A servo reads its angle from a potentiometer in line with the output gear. This part joins the two. Datum: the mouth of the gear's pocket, z up into the gear; mm.

- Pocket: round-ended slot, 5.2 x 3.6, 2 deep. The part must stay in it for good.
- Potentiometer shaft: 2.5 across with two flats 1.5 apart, from z -3 to z 1.5. At mid-travel the flats lie along the pocket's length.
- Below z -0.3 the shaft stands in a fixed bore of 4.4; nothing may touch that bore.
- Motion: 95 degrees each way, with only the potentiometer's friction to turn.
- Any play here becomes position error, so there must be none.
- The gear can shift 0.2 along its axis when the arm is pulled. That must not push or pull the potentiometer with more than a few newtons.
- The gear is lowered onto the shaft blind.
- 100,000 a year.

No play in rotation but free sliding along the shaft calls for a spring fit, and acetal is springy and slides well on metal. Moulded, it is a single piece.

The head fills the pocket, 0.05 mm oversize in length and width and 2 high, with a 0.3 mm chamfer to start it. The slot's shape carries the torque and the press holds it in.

Two jaws hang 2.4 mm below the head, each 2.4 wide and 0.8 thick. As moulded, their lips stand 0.04 mm inside the flats. The press squeezes each side of the slotted head in by about 0.025 mm, and its jaw with it, so each springs by about 0.065 mm and presses with about 5.6 N: 2,600 x 2.4 x 0.8³ x 0.065 / (4 x 2.1³). Friction then passes only about 2 N along the shaft.

The lips flare over the last 0.3 mm to find the flats. The jaws' corners lie 2.0 mm from the axis, 0.2 clear of the bore. Only the lips should grip, so the head's slot is 1.66 wide and closes to about 1.61 in the pocket, 0.11 more than the flats. A slot of 1.56 would close to about 1.51. That is 0.01 more than the flats, less than a moulding varies, so some heads would pinch the shaft and drag it along with the gear.

The model, in FreeCAD:

```python
"""Coupler. Its head is keyed into the output gear. Two springy jaws grip the potentiometer's flats without play, and slide along them with about 2 N."""

import FreeCAD as App
import Part
from FreeCAD import Vector

EDGE = 0.2
LEAD_IN = 0.3
PRESS_ACETAL = 0.05
COUPLER_L, COUPLER_W, COUPLER_H, COUPLER_PLAY = 5.2, 3.6, 2, 0.16  # the press into the gear takes up about 0.05 of the play
JAW_L, JAW_W, JAW_T, JAW_NIP = 2.4, 2.4, 0.8, 0.04
POT_SHAFT = 2.5
POT_FLATS = 1.5

root, lip = (POT_FLATS + COUPLER_PLAY) / 2, POT_FLATS / 2 - JAW_NIP

end = (COUPLER_L + PRESS_ACETAL) / 2
r = (COUPLER_W + PRESS_ACETAL) / 2
c = end - r
slot = Part.Wire([
    Part.LineSegment(Vector(-c, -r, 0), Vector(c, -r, 0)).toShape(),
    Part.Arc(Vector(c, -r, 0), Vector(end, 0, 0), Vector(c, r, 0)).toShape(),
    Part.LineSegment(Vector(c, r, 0), Vector(-c, r, 0)).toShape(),
    Part.Arc(Vector(-c, r, 0), Vector(-end, 0, 0), Vector(-c, -r, 0)).toShape(),
])
coupler = Part.Face(slot).extrude(Vector(0, 0, COUPLER_H))
coupler = coupler.makeChamfer(LEAD_IN, [e for e in coupler.Edges if e.CenterOfMass.z > COUPLER_H - 0.01])
coupler = coupler.cut(Part.makeBox(POT_SHAFT + EDGE, 2 * root, COUPLER_H, Vector(-(POT_SHAFT + EDGE) / 2, -root, 0)))

points = [(root, 0), (lip, LEAD_IN - JAW_L), (lip + LEAD_IN, -JAW_L), (lip + JAW_T, -JAW_L), (root + JAW_T, 0), (root, 0)]
profile = Part.makePolygon([Vector(-JAW_W / 2, y, z) for y, z in points])
jaw = Part.Face(profile).extrude(Vector(JAW_W, 0, 0))
coupler = coupler.fuse([jaw, jaw.mirror(Vector(0, 0, 0), Vector(0, 1, 0))]).removeSplitter()

result = coupler
Part.show(result)
```
